Each front caster of our indoor carrier rides on a rocking arm, and the arm's end moves up and down in an opening of the 3 mm base plate. Please design the lid that closes this opening from above.

Take the opening's centre and the plate's top as datum. The opening is 103 mm across the robot and 93 mm along it. At the top of its swing, the moving plate with its screw heads reaches 15.6 mm above the base. At rest it fills 95 mm of the width.

A sensor bracket stands 66 mm from the centre on the inboard side, and cables pass 41 mm above the base. An upright frame sheet crosses overhead, 17.5 to 20.5 mm outboard of the centre; it will be notched to your outline and joined to it. The arm's pivot, 86 mm behind the centre, loads the base with up to about 710 N, so the lid should give back some of the stiffness that the opening takes away. Dust and mop water must stay below. Yearly need: 400.

A closed lid that also stiffens the plate can be a shallow welded box. I cut it from 1.5 mm DC01 and fold four walls down from the roof. The corners meet with a small gap and are welded shut, which keeps dust and water below.

Inside it measures 103 x 93 mm, the same as the opening, so the walls stand right at its edge and stiffen the plate there. The moving plate keeps (103 − 95) / 2 = 4 mm on each side.

The inside height is 23 mm. The highest screw head reaches 15.6 mm, so 7.4 mm stays free at full swing. With its roof the hood stands 24.5 mm high, well under the cables at 41 mm.

Its inboard face lies 53 mm from the centre, clear of the bracket at 66 mm. There are no holes, as the hood is welded to base and frame, and both hoods are alike.

The part in CadQuery (millimetres):

```python
"""Caster hood."""

import cadquery as cq

skin = 1.5
weld_gap = 0.1
hood = (103, 93, 23)


def folded(plane, across, along, h):
    """A roof with two walls bent down from it. Its bends have one thickness inside."""
    x = across / 2
    sheet = (
        cq.Workplane(plane)
        .moveTo(-x, 0)
        .lineTo(-x, h - skin)
        .tangentArcPoint((-x + skin, h), relative=False)
        .lineTo(x - skin, h)
        .tangentArcPoint((x, h - skin), relative=False)
        .lineTo(x, 0)
        .lineTo(x + skin, 0)
        .lineTo(x + skin, h - skin)
        .tangentArcPoint((x - skin, h + skin), relative=False)
        .lineTo(-x + skin, h + skin)
        .tangentArcPoint((-x - skin, h - skin), relative=False)
        .lineTo(-x - skin, 0)
        .close()
        .extrude(along / 2 - skin, both=True)
    )
    # below the bends the walls reach out to the corners
    wall_h = h - 2 * skin
    walls = (
        cq.Workplane(plane)
        .pushPoints([(-x - skin / 2, wall_h / 2), (x + skin / 2, wall_h / 2)])
        .rect(skin, wall_h)
        .extrude(along / 2 - 2 * weld_gap, both=True)
    )
    return sheet.union(walls)


def open_box(w, l, h):
    """Thin sheet on z = 0, w x l x h inside. Its walls fold down from the roof and meet at the corners, where they are welded shut."""
    return folded("XZ", w, l, h).union(folded("YZ", l, w, h))


result = open_box(*hood)
```
